- Job: the turning shoulder of a hanging robot arm, joining its first (J1) and second (J2) axes.
- Datum: the J1 axis, z = 0 on the J1 reducer's face, x toward J2.
- J1 reducer: pilot 200, eight M12 on 230. Its 165 mm gear turns in grease at z = 9 to 25, round a still 60 mm cable tube.
- J1 motor: axis 105 mm from J1, at 135° from x, face at z = 51; pilot 110, four M8 on 145.
- J2 axis: level, at x = 150, z = 208. Reducer at y = -90: pilot 186, twelve M10 on 204. Coaxial motor at y = -15: pilot 110, four M8 on 145.
- Peaks: 2,400 N m about J1, 3,000 N m about J2.
- A 24 mm stop pin sits at radius 143, opposite J2. The fixed structure's like pin must be replaceable with this part in place.
- J2 stops: two 22 mm pins, pressed 60 mm deep into the face at y = -90, at x = 67 and 233, z = 104. They end J2's travel at -102° and 162°.
- Motor cover: four M5 in the face at y = 10, at x = 62 and 214, z = 143 and 273. Cable bracket: two M5 in the face at z = 51, at x, y = -25, -39 and -39, -25.
- 60 a year.

Two large bearings at right angles must stay true under 3,000 N m, close to the mounting, where mass costs little torque. That favours ductile iron. At 60 a year it is sand cast on its side, with one core for each axis, milled from four sides and drilled from a fifth. The table's upper edge at x = 60 runs about 100 mm along the draw, and if it were straight the pattern would tear the sand there. So it leans 1.5° from the parting at y = 0, which takes 3 mm off its far end.

The J1 end is a flat table, 51 mm deep. It houses the gear in a 172 mm chamber, closed by a lip seal on the cable tube and O-rings at reducer and motor.

A round drum, about 236 mm across, rises from it and holds the J2 reducer and motor on opposite sides of one inner web, so both pilots share an axis. At the reducer's face each M10 must carry 3,000 / (12 x 0.102) = 2.5 kN by friction; 35 kN of preload gives about 5.

The stop pin's seat has its own boss and a cross screw. A 25 mm hole on the same radius lets the fixed pin pass when the two line up.

The model, in CadQuery:

```python
"""Turret. Here z = 0 is the arm's mounting face; the J1 reducer's face, the brief's z = 0, is at z = 317."""

import math
import cadquery as cq

X, Y, Z = cq.Vector(1, 0, 0), cq.Vector(0, 1, 0), cq.Vector(0, 0, 1)
PITCH = {3: 0.5, 4: 0.7, 5: 0.8, 6: 1, 8: 1.25, 10: 1.5, 12: 1.75, 16: 2, 20: 2.5}
TAP_DRILL = {3: 2.5, 4: 3.3, 5: 4.2, 6: 5, 8: 6.8, 10: 8.5, 12: 10.2, 16: 14, 20: 17.5}
CLEARANCE = {3: 3.4, 4: 4.5, 5: 5.5, 6: 6.6, 8: 9, 10: 11, 12: 13.5, 16: 17.5, 20: 22}
SUNK_HEAD = {4: 8.96, 5: 11.2, 6: 13.44, 8: 17.92, 12: 26.88, 20: 40.32}  # ISO 10642
LEAD = 0.5
DRAFT = 1.5
STOCK = 3
GLAND = (2, 1.15)


def frame(at, way):
    """The plane of a face through at, whose normal looks out of the metal."""
    return cq.Plane(at, Y if abs(way.x) > 0.9 else X, -way)


def polar(r, angle, about=(0, 0)):
    return about[0] + r * math.cos(math.radians(angle)), about[1] + r * math.sin(math.radians(angle))


def spaced(count, first=0):
    return [first + 360 * k / count for k in range(count)]


def circle_of(at, way, pcd, angles):
    return [frame(at, way).toWorldCoords(polar(pcd / 2, a)) for a in angles]


def both(v):
    return -v, v


def oblong(length, width, r=0, about=(0, 0)):
    return [(about[0] + i * length / 2, about[1] + j * width / 2, r) for i, j in ((-1, -1), (1, -1), (1, 1), (-1, 1))]


def stepped(steps):
    """The (radius, depth) profile of coaxial steps."""
    starts = [0] + [deep for _, deep in steps]
    return [p for (d, deep), start in zip(steps, starts) for p in ((d / 2, start), (d / 2, deep))]


# holes: points, way into the metal, profile of (radius, depth from the face)
def tapped(points, way, m, thread, through=False):
    if through:
        return points, way, stepped([(m, thread + 1)])
    return points, way, stepped([(m, thread), (TAP_DRILL[m], thread + math.ceil(2.5 * PITCH[m]))])


def countersunk(points, way, m, depth):
    d, head = CLEARANCE[m], SUNK_HEAD[m]
    return points, way, [(head / 2, 0), (d / 2, (head - d) / 2), (d / 2, depth)]


def plain(points, way, d, depth):
    return points, way, stepped([(d, depth)])


def stop_gap(d, r, over):
    """The angle between two stop pins that touch."""
    return 2 * math.degrees(math.asin((d + over) / 2 / r))


def gland(pilot):
    """The step for an O-ring at the mouth of a bore."""
    return pilot + 2 * GLAND[0], GLAND[1]


J2_OUT = 150
J2_UP = 525
MOTOR_PILOT, MOTOR_PCD = 110, 145
J1_STOP_D, J1_STOP_R = 24, 143  # r: from the joint's axis
J2_STOP_D, J2_STOP_SUNK, J2_STOP_R, J2_STOP_OVER = 22, 60, 133, 0.04  # over: what the pin is larger than its seat, H7/s6
STOP_SCREW_IN = 18  # from the seat's mouth
BRACKET_BOLT = (45, 10)
TURRET_UNDER = 317
TURRET_TOP = 368
J1_CASE_PCD = 230
J1_CASE_PILOT = 200
J1_MODULE, J1_WHEEL_TEETH, J1_PINION_TEETH = 1.5, 108, 32
J1_MOTOR_ANGLE = 135
J1_MOTOR_AT = (*polar(J1_MODULE * (J1_WHEEL_TEETH + J1_PINION_TEETH) / 2, J1_MOTOR_ANGLE), TURRET_TOP)
J1_SEAL = (60, 72, 7)
TURRET_R, DRUM_R, DRUM_Y, J2_CASE_PCD, J2_CASE_PILOT, J2_MOTOR_Y = 160, 118, (-90, 10), 204, 186, -15
TURRET_DECK = [(56.5, -120, 20), (-30, -150, 60), (-192, -98, 8), (-196, 0), (-192, 98, 30), (-85, 180, 40), (56.5, 130, 20), (60, 0)]  # the edges along the draw lean 1.5 degrees or more from the parting at y = 0
TURRET_WALL = [(J2_OUT - DRUM_R, 338, 8), (J2_OUT + DRUM_R, 338, 30), (J2_OUT + DRUM_R, J2_UP + DRUM_R, DRUM_R), (J2_OUT - DRUM_R, J2_UP + DRUM_R, DRUM_R)]
TURRET_POCKET, TURRET_STEP, DRAIN_AT = oblong(134, 34, 12, (J2_OUT, 394)), 346, (196, -48, 648)
J2_AT = (J2_OUT, DRUM_Y[0], J2_UP)
J2_STOP_ANGLE, J2_RANGE = -30, (-102, 162)  # to the stops; the controller ends 2 degrees before each
J2_STOP_GAP = stop_gap(J2_STOP_D, J2_STOP_R, J2_STOP_OVER)
TURRET_BRACKET_ANGLE = 225
TURRET_PAD, TURRET_PAD_AT = (30, 24, 22), [(45, -162, 334), (-76, -148, 334)]  # on the rim, for the user's equipment
TURRET_PAD_HOLES = tapped(TURRET_PAD_AT, Y, 6, 10)
TURRET_STOP_BOSS = [(-140, 46), (-168, 24, 8), (-168.5, 0), (-168, -24, 8), (-140, -46)]  # under the deck: the pin's seat has 13 of wall or more over its whole length

# machined faces: at, way, size, high; size: a diameter, or (length, width, corner radius)
TURRET_FACE, TURRET_SEAT = ((0, 0, TURRET_UNDER), Z, 344, 10), ((-87, 55, TURRET_TOP), -Z, (200, 250, 10), 10)
DRUM_FACE, DRUM_BACK = ((J2_OUT, DRUM_Y[0], J2_UP + 4), Y, (250, 250, 0), 8), ((J2_OUT, DRUM_Y[1], J2_UP + 4), -Y, (250, 250, 0), 8)
DRAIN_FACE = ((DRAIN_AT[0], DRAIN_AT[1] - 6, DRAIN_AT[2]), -Z, (60, 52, 0), 8)

# bores: at, way, steps of (diameter, depth from the face)
J1_CHAMBER = ((0, 0, TURRET_UNDER), Z, [gland(J1_CASE_PILOT), (J1_CASE_PILOT, 6), (172, 29), (J1_SEAL[1], 29 + J1_SEAL[2]), (63, 62)])
J1_MOTOR_BORE = (J1_MOTOR_AT, -Z, [gland(MOTOR_PILOT), (MOTOR_PILOT, 4), (56, 45)])
J2_BORE = (J2_AT, Y, [(J2_CASE_PILOT, 46)])
J2_MOTOR_BORE = ((J2_OUT, DRUM_Y[1], J2_UP), -Y, [(168, DRUM_Y[1] - J2_MOTOR_Y), (MOTOR_PILOT, 56)])

TURRET_CASE_HOLES = tapped(circle_of((0, 0, TURRET_UNDER), Z, J1_CASE_PCD, spaced(8, 22.5)), Z, 12, 21)
TURRET_EYE_HOLES = tapped(circle_of((0, 0, TURRET_UNDER), Z, 292, (-45, -20, 50)), Z, 8, 40, True)  # for lifting eyes and equipment
TURRET_STOP_HOLE = plain([(-J1_STOP_R, 0, TURRET_UNDER)], Z, J1_STOP_D, TURRET_TOP - TURRET_UNDER)
TURRET_STOP_SCREW = countersunk([(*TURRET_STOP_BOSS[2], TURRET_UNDER + STOP_SCREW_IN)], X, 6, 15)
TURRET_PIN_WAY = plain([(*polar(J1_STOP_R, 210), TURRET_UNDER)], Z, J1_STOP_D + 1, TURRET_TOP - TURRET_UNDER + 5)  # over the base's pin at 150 degrees from mid travel
J1_MOTOR_HOLES = tapped(circle_of(J1_MOTOR_AT, -Z, MOTOR_PCD, spaced(4)), -Z, 8, 15)
TURRET_BRACKET_HOLES = tapped([(*polar(BRACKET_BOLT[0], TURRET_BRACKET_ANGLE, polar(v, TURRET_BRACKET_ANGLE + 90)), TURRET_TOP) for v in both(BRACKET_BOLT[1])], -Z, 5, 10)
J1_GREASE_HOLES = tapped([(-22, -62, TURRET_TOP), (-72, -26, TURRET_TOP)], -Z, 6, 22, True)  # fill and drain
DRUM_CASE_HOLES = tapped(circle_of(J2_AT, Y, J2_CASE_PCD, spaced(12, 15)), Y, 10, 20)
DRUM_STOP_HOLES = plain(circle_of(J2_AT, Y, 2 * J2_STOP_R, [90 - J2_STOP_ANGLE - a for a in (J2_RANGE[0] - J2_STOP_GAP, J2_RANGE[1] + J2_STOP_GAP)]), Y, J2_STOP_D, J2_STOP_SUNK)
J2_MOTOR_HOLES = tapped(circle_of((J2_OUT, J2_MOTOR_Y, J2_UP), -Y, MOTOR_PCD, spaced(4, 45)), -Y, 8, 15)
DRAIN_HOLE, DRAIN_WAY = tapped([DRAIN_AT], -Z, 10, 14), plain([DRAIN_AT], -Z, 6, 46)  # lets out what grease passes the J2 reducer's input seal
DRUM_COVER_HOLES = tapped([(J2_OUT + x, DRUM_Y[1], J2_UP + z) for x in (-88, 64) for z in both(65)], -Y, 5, 12)


def outline(corners, plane="XY"):
    """A closed wire through the corners, each rounded by its radius."""
    points, bends = [cq.Vector(c[0], c[1]) for c in corners], []
    for k, corner in enumerate(corners):
        p, r = points[k], corner[2] if len(corner) > 2 else 0
        if not r:
            bends.append((p,))
            continue
        a, b = (points[k - 1] - p).normalized(), (points[(k + 1) % len(points)] - p).normalized()
        half = math.acos(max(-1, min(1, a.dot(b)))) / 2
        bends.append((p + a * (r / math.tan(half)), p + (a + b).normalized() * (r / math.sin(half) - r), p + b * (r / math.tan(half))))
    path = cq.Workplane(plane).moveTo(bends[-1][-1].x, bends[-1][-1].y)
    for before, bend in zip(bends[-1:] + bends, bends):
        if (bend[0] - before[-1]).Length > 1e-6:
            path = path.lineTo(bend[0].x, bend[0].y)
        if len(bend) > 1:
            path = path.threePointArc(bend[1], bend[2])
    return path.close()


def spun(profile, axis=Z, at=(0, 0, 0)):
    """A solid of revolution from (radius, place along the axis, corner radius)."""
    out = Y if abs(axis.x) > 0.9 else X
    return outline(profile, cq.Plane(at, out, out.cross(axis))).revolve(360, (0, 0, 0), (0, 1, 0))


def drill(points, way, profile):
    profile = [(0, 0), *profile, (0, profile[-1][1])]
    return cq.Compound.makeCompound([spun(profile, way, p).val() for p in points])


def mouth_of(steps):
    """Radius and depth of the edge that has the lead-in; it lies under the O-ring's step, if there is one."""
    return (steps[1][0] / 2, GLAND[1]) if steps[0][1] == GLAND[1] else (steps[0][0] / 2, 0)


def bore(at, way, steps):
    profile = stepped(steps)
    r, deep = mouth_of(steps)
    k = profile.index((r, deep))
    return spun([(0, 0), *profile[:k], (r + LEAD, deep), (r, deep + LEAD), *profile[k + 1:], (0, profile[-1][1])], way, at)


def face_off(at, way, size, high):
    plane = frame(at, way)
    if isinstance(size, tuple):
        return outline(oblong(*size), plane).extrude(high)
    return cq.Workplane(plane).circle(size / 2).extrude(high)


def shrunk(corners, by):
    """The same oblong, moved inward."""
    return [(x + i * by, y + j * by, r - by) for (x, y, r), (i, j) in zip(corners, ((1, 1), (-1, 1), (-1, -1), (1, -1)))]


def side_plane(y):
    """x, z outlines at this y; the normal looks to -y."""
    return cq.Plane((0, y, 0), X, -Y)


def drafted(corners, y, ahead, behind, edge=0, draft=DRAFT):
    """A cast pad that tapers both ways from the parting plane at y, with rounded edges."""
    lean = math.tan(math.radians(draft))
    wires = [outline(shrunk(corners, abs(z) * lean), side_plane(y - z)).val() for z in sorted({-behind, 0, ahead})]
    pad = cq.Workplane(obj=cq.Solid.makeLoft(wires, True)).clean()
    if edge:
        pad = pad.faces("|Y" if behind else "<Y").edges().fillet(edge)
    return pad


def roofed(a, b):
    fall = 200 * math.tan(math.radians(1.2))
    return (
        cq.Workplane("YZ")
        .polyline([(-200, a), (0, a - fall), (200, a), (200, b), (0, b + fall), (-200, b)])
        .close()
        .extrude(300, both=True)
    )


low, top = TURRET_UNDER - 1, TURRET_TOP + 1
table = (
    cq.Workplane("XY")
    .circle(TURRET_R)
    .extrude(J2_UP)
    .union(outline(TURRET_STOP_BOSS).extrude(J2_UP))
    .intersect(roofed(low, TURRET_STEP + 4))
)
skin = (
    outline(TURRET_DECK)
    .extrude(J2_UP)
    .intersect(roofed(TURRET_STEP + 2, top))
    .union(table)
    .union(drafted(TURRET_WALL, 0, STOCK - DRUM_Y[0], STOCK + DRUM_Y[1], 7))
    .union(drafted(oblong(50, 60, 10, (DRAIN_AT[0], DRAIN_AT[2] - 26)), 0, 74, 8, 5))
)
for x, y, z in TURRET_PAD_AT:
    skin = skin.union(drafted(oblong(*TURRET_PAD[:2], 5, (x, z)), y + TURRET_PAD[2], TURRET_PAD[2], 0, 2))
skin = skin.cut(drafted(TURRET_POCKET, -18, 80, 0, draft=-2))

j1_core = spun([(0, 268), (78, 271), (82, 343, 6), (27, 343, 3), (26, 400), (0, 401)])
j2_core = spun([(0, -125), (86, -125), (89, -47, 6), (49, -47, 3), (51, -12, 3), (79, -12, 4), (80, 0), (78, 45), (0, 45)], Y, (J2_OUT, 0, J2_UP))

turret = skin.cut(j1_core).cut(j2_core)
for flat in (TURRET_FACE, TURRET_SEAT, DRUM_FACE, DRUM_BACK, DRAIN_FACE):
    turret = turret.cut(face_off(*flat))
for b in (J1_CHAMBER, J1_MOTOR_BORE, J2_BORE, J2_MOTOR_BORE):
    turret = turret.cut(bore(*b))
for holes in (
    TURRET_CASE_HOLES, TURRET_EYE_HOLES, TURRET_STOP_HOLE, TURRET_STOP_SCREW, TURRET_PIN_WAY, J1_MOTOR_HOLES, TURRET_BRACKET_HOLES, J1_GREASE_HOLES,
    DRUM_CASE_HOLES, DRUM_STOP_HOLES, J2_MOTOR_HOLES, DRUM_COVER_HOLES, DRAIN_HOLE, DRAIN_WAY, TURRET_PAD_HOLES,
):
    turret = turret.cut(drill(*holes))

result = turret
```
